This cover holds a rubber cable seal down on the flat top of a plastic encoder cap. Lengths run from the cap's foot, on the flat's centre line; the motor's shield stands 1 mm in front of the foot.

The seal's pad is 14 mm wide, widening to 15 mm at its round end, and 1.5 mm thick. It runs from 1 to 43 mm, with a 0.4 mm sealing bead underneath that must be pressed flat. Its 10 mm neck comes up at 35.5 mm. Two M4 threads lie at 23 mm, 16 mm to each side, for screws 5 mm long with 7 mm heads. The flat is about 41 mm wide there and 52 mm long. The cable may be tugged, and the motor may be hosed down. 5,000 a year.

The plate must press evenly along a 42 mm pad from only two screws, so it needs stiffness along its length. A hat section gives that in 1 mm sheet. The middle is raised by 1.5 mm over a 15 mm channel, which houses the pad and limits its squeeze once the wings touch the cap.

The wings are 40 mm wide and lie only round the screws, with 4.5 mm holes at ±16 mm. Elsewhere the plate narrows to 20 mm at the foot and to a nose of 9 mm radius round the neck. It runs from 0.5 to 44.5 mm and so covers the pad's full length. A 10.2 mm hole fits closely round the neck and backs the rubber when the cable is pulled.

DC01 takes the shallow forming well. The plate is blanked, pressed and pierced, then black zinc plated against water.

The part in CadQuery (millimetres):

```python
"""Encoder outlet plate; x = 0 is the cap's foot, the brief's lengths run toward -x, and z = 0 is the cap's flat."""

import math
import cadquery as cq

CLEAR_DRILL = {2.5: 2.9, 3: 3.4, 4: 4.5, 5: 5.5, 6: 6.6, 10: 11}
CAP_L = 52
ENCODER_OUTLET_AT = 35.5
PLATE_T, PLATE_RISE, PLATE_CHANNEL_W, PLATE_SLOPE_W, PLATE_NOSE_R, PLATE_FOOT = 1, 1.5, 15, 2, 9, 0.5
PLATE_W, PLATE_WING, PLATE_NECK_W = 40, (11.5, 18, 29), 22
PLATE_SCREW_AT, PLATE_SCREW_GAP = 23, 32
NECK_D = 10
PLATE_NECK_HOLE_D = NECK_D + 0.2
PLATE_PLACES = [(-PLATE_SCREW_AT, j * PLATE_SCREW_GAP / 2) for j in (-1, 1)]


def plate_outline():
    """The encoder outlet plate from above: a round nose, two wings and a tail up to the rear shield."""
    neck, wing = PLATE_NECK_W / 2, PLATE_W / 2
    side = [(-PLATE_FOOT, neck - 1), (-PLATE_WING[0], neck), (-PLATE_WING[1], wing), (-PLATE_WING[2], wing)]
    nose = PLATE_NOSE_R * math.sqrt(0.5)
    return (
        cq.Workplane("XY")
        .moveTo(-ENCODER_OUTLET_AT - nose, nose)
        .threePointArc((-ENCODER_OUTLET_AT - PLATE_NOSE_R, 0), (-ENCODER_OUTLET_AT - nose, -nose))
        .polyline([(x, -y) for x, y in side[::-1]] + side, includeCurrent=True)
        .close()
        .extrude(2 * PLATE_RISE)
        .edges("|Z")
        .filter(lambda e: e.Center().x > -ENCODER_OUTLET_AT)
        .fillet(1)
    )


def plate_form():
    """The plate's hat section, drawn along x."""
    a, b, far = PLATE_CHANNEL_W / 2, PLATE_CHANNEL_W / 2 + PLATE_SLOPE_W, PLATE_W
    shift = math.tan(math.atan2(PLATE_RISE, PLATE_SLOPE_W) / 2)

    def line(h):
        half = [(far, h), (b + h * shift, h), (a + h * shift, h + PLATE_RISE)]
        return half + [(-y, z) for y, z in half[::-1]]

    def bends(*heights):
        return lambda e: abs(e.Center().y) < far / 2 and any(abs(e.Center().z - z) < 1e-4 for z in heights)

    return (
        cq.Workplane("YZ")
        .polyline(line(PLATE_T) + line(0)[::-1])
        .close()
        .extrude(CAP_L + 10, both=True)
        .edges("|X")
        .filter(bends(0, PLATE_T + PLATE_RISE))
        .fillet(2)
        .edges("|X")
        .filter(bends(PLATE_T, PLATE_RISE))
        .fillet(2 - PLATE_T)
    )


plate = (
    plate_outline()
    .intersect(plate_form())
    .faces(">Z")
    .workplane(origin=(0, 0, 0))
    .pushPoints(PLATE_PLACES)
    .hole(CLEAR_DRILL[4])
    .pushPoints([(-ENCODER_OUTLET_AT, 0)])
    .hole(PLATE_NECK_HOLE_D)
)

result = plate
```
